- Job: closes the front of a carrier's hull above its raked nose, holds four lamps and lets the cooling air out.
- Datum: vehicle centre plane (x) and ground (z).
- Hull sides: they end against its rear face. Their outer faces are at x = ±496 at z = 649 and ±561 at z = 827.
- Below, it meets the inside of the nose sheet at z = 649. Above, a cross tube lies at z = 827.
- Lamps: M22 stems at x = ±380 and ±471, z = 728, each with a panel nut behind.
- A 5 mm camera lead passes at x = 0, z = 699, and must be sealed.
- Air: 650 m3/h leaves forwards. A beam ahead, with its underside at z = 779, hides what lies above that height.
- Outdoors: rain, mud, and 450 mm of water when fording.
- 150 a year.

The part is a flat wall with openings, so it is laser-cut from 4 mm S235, which welds to the hull. Its outline is a trapezium that runs out to the outer faces of the sides, so their ends are covered and the seam can be welded from outside.

The air leaves through 24 slots of 115 x 8 mm in three rows. Together they open 0.0218 m2, so 650 m3/h passes at about 8 m/s. All slots lie above z = 786, behind the beam and far above the ford. Their 8 mm height admits no more than a fingertip. The top row stops 7 mm below the edge, which leaves metal for the weld to the cross tube.

Lamp holes are 22.5 mm for the M22 stems. The camera lead gets a 16 mm hole, large enough for a rubber grommet that seals on the 5 mm cable.

CAD program (CadQuery, mm):

```python
"""Lamp plate, lying on its rear face: x runs across from the vehicle's centre plane, y is the height above ground (the brief's z), and z points forward."""

from math import cos, radians, sin, tan
import cadquery as cq

SIDES = (-1, 1)
HULL_T, BELLY_Z, BELLY_HALF, FLARE = 5, 440, 420, 20
NOSE_FOOT_Y, RAKE = -1080, 30
LAMP_FACE_Y = -1195
LAMP_X, INFRARED_X, LAMP_Z = 380, 471, 728
CAMERA_Z = 699
BULKHEAD_T = 4
LEAD_HOLE = 16
VENT, VENT_GRID, VENT_Z = (115, 8), (130, 13, 8, 3), 803  # the air leaves through the lamp plate, behind the beam
SMALL_STEM = 22
DECK_Z = 870
DECK_T = 3
BEAM = 40
FRAME_TOP = DECK_Z - DECK_T
HULL_TOP = FRAME_TOP - BEAM


def half_width(z):
    """Half the width between the flared sides at a height."""
    return BELLY_HALF + (z - BELLY_Z) * tan(radians(FLARE))


# The square lower edge butts against the inside of the raked nose.
foot = BELLY_Z + (HULL_T + (NOSE_FOOT_Y - LAMP_FACE_Y) * cos(radians(RAKE))) / sin(radians(RAKE))

result = (
    cq.Workplane("XY")
    .polyline([
        (-half_width(foot), foot),
        (half_width(foot), foot),
        (half_width(HULL_TOP), HULL_TOP),
        (-half_width(HULL_TOP), HULL_TOP),
    ])
    .close()
    .extrude(BULKHEAD_T)
    .faces(">Z").workplane(origin=(0, VENT_Z, 0))
    .rarray(*VENT_GRID)
    .slot2D(*VENT)
    .cutThruAll()
    .faces(">Z").workplane(origin=(0, 0, 0))
    .pushPoints([(s * x, LAMP_Z) for s in SIDES for x in (LAMP_X, INFRARED_X)])
    .hole(SMALL_STEM + 0.5)
    .faces(">Z").workplane(origin=(0, 0, 0))
    .pushPoints([(0, CAMERA_Z)])
    .hole(LEAD_HOLE)
)
```
